A 20 mm steel pin passes right through a robot's forearm, and a push rod works on each of its ends. This part supports the pin where it leaves the forearm's side plate, and keeps it from sliding or turning. The datum is the plate's outer face; the plate is 4.76 mm thick aluminium, too thin to hold the pin alone, with a 26 mm bore and four M4 threads on a 46 mm circle. The rod's eye pushes with up to 2.5 kN, centred 88 mm out, and its near face is at 81 mm. The forearm should stay light. One is needed on each side, 100 a year in all.

The pin's bending decides the length. Held only at the plate, 2.5 kN at 88 mm would put about 280 MPa into it. A boss 32 mm long cuts the free length to 56 mm and the stress to about 180 MPa, and still stays 49 mm from the rod's eye.

The pressure in the bore is low, about 3.5 MPa on average, so anodised 6061-T6 is enough and saves weight. The part is turned and drilled. The barrel is 34 mm outside, a 7 mm wall, which gives a radial M6 set screw enough thread to hold the pin.

A spigot 4 mm long fits the plate's bore and takes the side force, so the four M4 screws only hold the boss against tilting. They pass through a rim 60 mm across and 6 mm thick, which spreads the load over the thin plate.

CAD program (FreeCAD, mm):

```python
"""Pin boss."""

import FreeCAD as App
import Part
from FreeCAD import Vector

CLEAR = {3: 3.4, 4: 4.5, 5: 5.5, 6: 6.6, 8: 9, 10: 11, 12: 13.5, 16: 18}
PLAY = 0.04
BOSS_PILOT = 26
BOSS_CIRCLE = 46
BOSS_FLANGE = 6
BOSS_SCREW_AT = 20
START = -4
TOP = 32
EDGE = 0.5

pilot_r = (BOSS_PILOT - PLAY) / 2
flange_r = 60 / 2
boss_r = 34 / 2
bore_r = 20 / 2

# Outside and inside of the turned shape as (radius, z), with a chamfer on each edge that stands out
contour = [
    (bore_r + EDGE, START),
    (pilot_r - EDGE, START),
    (pilot_r, START + EDGE),
    (pilot_r, 0),
    (flange_r - EDGE, 0),
    (flange_r, EDGE),
    (flange_r, BOSS_FLANGE - EDGE),
    (flange_r - EDGE, BOSS_FLANGE),
    (boss_r, BOSS_FLANGE),
    (boss_r, TOP - EDGE),
    (boss_r - EDGE, TOP),
    (bore_r + EDGE, TOP),
    (bore_r, TOP - EDGE),
    (bore_r, START + EDGE),
]
points = [Vector(r, 0, z) for r, z in contour]
profile = Part.Face(Part.makePolygon(points + points[:1]))
boss = profile.revolve(Vector(0, 0, 0), Vector(0, 0, 1), 360)

# Screw holes through the flange
hole = Part.makeCylinder(CLEAR[4] / 2, BOSS_FLANGE + 2, Vector(BOSS_CIRCLE / 2, 0, -1))
holes = [hole.rotated(Vector(0, 0, 0), Vector(0, 0, 1), 45 + 360 * k / 4) for k in range(4)]

# Cross hole through one side of the boss
cross_hole = Part.makeCylinder(6 / 2, 20, Vector(0, 0, BOSS_SCREW_AT), Vector(1, 0, 0))

result = boss.cut(holes + [cross_hole])
Part.show(result)
```
